Users of a hanging scale open this door with a fingernail, often with cold hands, to change three AA cells, and it must not fall off when the scale is knocked. Taking the middle of the door as origin, the opening in the 2.5 mm thick wall runs from -35 to 35.5 mm lengthwise and 24.5 mm to either side, with corners of 3.25 mm radius and a ledge behind the edge; at the left end the ledge has two gaps 9 mm wide, 26 mm apart, that lead behind the wall, and at the right the opening extends 20 mm wide to an edge at 38.8 mm, with a shallow nail scoop outside it and more than 15 mm of free depth behind. The outside should be flush, and 20,000 are made a year for use from -10 to +40 C.

A loose catch or screw would add parts and could get lost, so door, hinge tongues and spring are one ABS moulding, made without slides in the mould.

The plate is 70 x 48.5 mm and 2.5 mm thick, flush with the wall. Two tongues, 8 mm wide and 1.5 mm thick, reach 2.2 mm behind the wall at the left.

At the right a U-shaped spring hangs into the free depth. It is 18 mm wide and 13 mm deep with legs 1.4 mm thick, so its outer leg can bend without much strain. It stands 0.2 mm past the opening's edge, which pushes the door against the tongue end and stops it rattling. Two barbs, 0.8 mm proud, snap behind the wall.

A lip 8 mm wide and 0.8 mm proud lies over the scoop. A nail presses it back, which frees the barbs, and lifts the door by it. The force, estimated at 7 N, is to be tested in the cold.

The model, in CadQuery:

```python
"""Battery door."""

from math import radians, tan
import cadquery as cq

WALL = 2.5
PLAY = 0.15
DOOR_L = 70
DOOR_W = 48.5
DOOR_R = 3
TONGUE_W, TONGUE_PITCH, TONGUE_L, TONGUE_T = 8, 26, 2.2, 1.5
CLIP_W, CLIP_X, CLIP_SPAN, CLIP_H, CLIP_LEG, CLIP_LEAN = 18, 32.5, 6.5, 13, 1.4, 3  # the U-spring lets go at 7 N
BARB, BARB_W, NAIL_LIP, NAIL_LIP_W, NAIL_LIP_T = 0.8, 3.5, 0.8, 8, 0.6
CATCH_X = CLIP_X + CLIP_SPAN


def clip_section(inset):
    """The outer (0) or inner face of the door's U-spring, closed to a solid block."""
    lean, half = CLIP_H * tan(radians(CLIP_LEAN)), CLIP_SPAN / 2 - inset
    return (
        cq.Workplane("XZ", origin=(CLIP_X + CLIP_SPAN / 2, 0, 0))
        .polyline([(-half, -WALL), (half, -WALL), (half, 0), (half - lean, CLIP_H - inset), (lean - half, CLIP_H - inset), (-half, 0)])
        .close()
        .extrude(CLIP_W, both=True)
        .faces(">Z")
        .edges("|Y")
        .fillet(half - lean - 0.1)
    )


def clip_wedge(width, draft):
    """A block along the U-spring whose sides lean in from the door."""
    half = width / 2
    top = half - (CLIP_H + 1) * tan(radians(draft))
    bottom = half - CLIP_H * tan(radians(draft))
    return (
        cq.Workplane("YZ")
        .polyline([(-bottom, -CLIP_H), (bottom, -CLIP_H), (half, 0), (top, CLIP_H + 1), (-top, CLIP_H + 1), (-half, 0)])
        .close()
        .extrude(DOOR_L)
    )


clip = clip_section(0).cut(clip_section(CLIP_LEG))
for side in (-1, 1):
    barb = (
        cq.Workplane("XZ", origin=(CATCH_X, side * (CLIP_W - BARB_W) / 2, 0))
        .polyline([(-1, PLAY), (BARB, PLAY), (BARB, 0.6), (-1, 5)])
        .close()
        .extrude(BARB_W / 2, both=True)
    )
    clip = clip.union(barb)
nail_lip = cq.Workplane("XY", origin=(CATCH_X, 0, -WALL)).box(
    2 * NAIL_LIP, NAIL_LIP_W, NAIL_LIP_T, centered=(True, True, False)
)
clip = clip.union(nail_lip).intersect(clip_wedge(CLIP_W, 1))

notch = cq.Workplane("XY", origin=(CLIP_X + CLIP_LEG, 0, -WALL)).box(
    10, CLIP_W + 2, WALL, centered=(False, True, False)
)
door = (
    cq.Workplane("XY", origin=(0, 0, -WALL))
    .box(DOOR_L, DOOR_W, WALL, centered=(True, True, False))
    .edges("|Z")
    .fillet(DOOR_R)
    .cut(notch)
    .union(clip)
)

nose = -DOOR_L / 2 - TONGUE_L
for side in (-1, 1):
    tongue = (
        cq.Workplane("XZ", origin=(0, side * TONGUE_PITCH / 2, 0))
        .polyline([(-CLIP_X, 0), (-CLIP_X, TONGUE_T), (nose, TONGUE_T), (nose, 0.5), (-DOOR_L / 2 - 1, PLAY), (-DOOR_L / 2, PLAY), (-DOOR_L / 2, 0)])
        .close()
        .extrude(TONGUE_W / 2, both=True)
    )
    door = door.union(tongue)

result = door
```
